We need a captive screw that clamps a cable plug to a switch by hand; 400,000 a year. Measure from its seat, a flat 6.4 mm across in the plug's rear face, with a 3.5 mm hole.

Ahead of the seat the screw runs in 3.2 mm bores, and between them lies an open window. The switch's M3 x 0.5 nut starts 52.1 mm ahead; engage at least 3 mm. A bought crescent ring, 0.4 mm thick, for a 3 mm shaft and a groove of 2.4 x 0.45 mm, keeps the screw in the plug. It must meet the window's end, 12.9 mm ahead of the seat, after 9 mm of withdrawal.

Behind the seat there is 40 mm of length. A cable boot of 5 mm radius is centred 9.0 mm from the screw's axis. Fingers or a flat driver may apply 0.5 N m.

At 0.5 N m an M3 thread pulls about 0.5 / (0.2 x 0.003) = 833 N. The ring groove is the weakest section: 833 N on 4.5 mm² is 184 MPa, before torsion. Hardened 23MnB4 of class 10.9 carries that easily.

With 400,000 a year I extrude the shank from wire of the grip's size and roll the thread, groove and knurl, then harden and nickel plate. The shank is 3 mm and 56 mm long, which puts 3.9 mm of thread in the nut. The ring's rear face sits at 12.9 + 9 = 21.9 mm.

The boot would allow a grip of just under 8 mm, but the 6.4 mm seat has to take it whole. I make it 5.6 mm across, which leaves 1.2 mm of air to the boot, and 30 mm long for the fingers, with a driver slot 0.8 mm wide. The 0.2 mm fillet under the grip clears the 3.5 mm hole.

The withdrawal sets the grip's length. Drawn back 9 mm, it ends 30 + 9 = 39 mm behind the seat, which leaves 1 mm to spare of the 40 mm there is. A 32 mm grip would fit only when screwed home: drawn back it would end at 41 mm, 1 mm too far.

The part in CadQuery (millimetres):

```python
"""Thumbscrew. Along z from the face of the grip that bears on the shell."""

import cadquery as cq

NOTCH_X = 13
THUMB_X = 0.3
THUMB_L = 56
GRIP_D, GRIP_L, DRIVE_W, DRIVE_L, CHAMFER, SHOULDER_EDGE = 5.6, 30, 0.8, 1, 0.4, 0.2
THREAD_D = 3
SHANK_R = 0.2
FLOAT = 9
RING_T = 0.4
GROOVE_D = 2.4
GROOVE_W = 0.45
RING_X = NOTCH_X + 0.2 + FLOAT - THUMB_X  # drawn back, the ring meets the window's drafted end

# The grip's diamond knurl is rolled with the thread and drawn plain
grip, shank = GRIP_D / 2, THREAD_D / 2
groove_top = RING_X + RING_T
screw = (
    cq.Workplane("XZ")
    .moveTo(0, -GRIP_L)
    .lineTo(grip - CHAMFER, -GRIP_L)
    .lineTo(grip, -GRIP_L + CHAMFER)
    .lineTo(grip, -SHOULDER_EDGE)
    .lineTo(grip - SHOULDER_EDGE, 0)
    .lineTo(shank + SHANK_R, 0)
    .tangentArcPoint((shank, SHANK_R), relative=False)
    .lineTo(shank, groove_top - GROOVE_W)
    .lineTo(GROOVE_D / 2, groove_top - GROOVE_W)
    .lineTo(GROOVE_D / 2, groove_top)
    .lineTo(shank, groove_top)
    .lineTo(shank, THUMB_L - CHAMFER)
    .lineTo(shank - CHAMFER, THUMB_L)
    .lineTo(0, THUMB_L)
    .close()
    .revolve(360, (0, 0, 0), (0, 1, 0))
)
drive = cq.Workplane("XY", origin=(0, 0, -GRIP_L)).box(
    2 * GRIP_D, DRIVE_W, DRIVE_L, centered=(True, True, False)
)

result = screw.cut(drive)
```
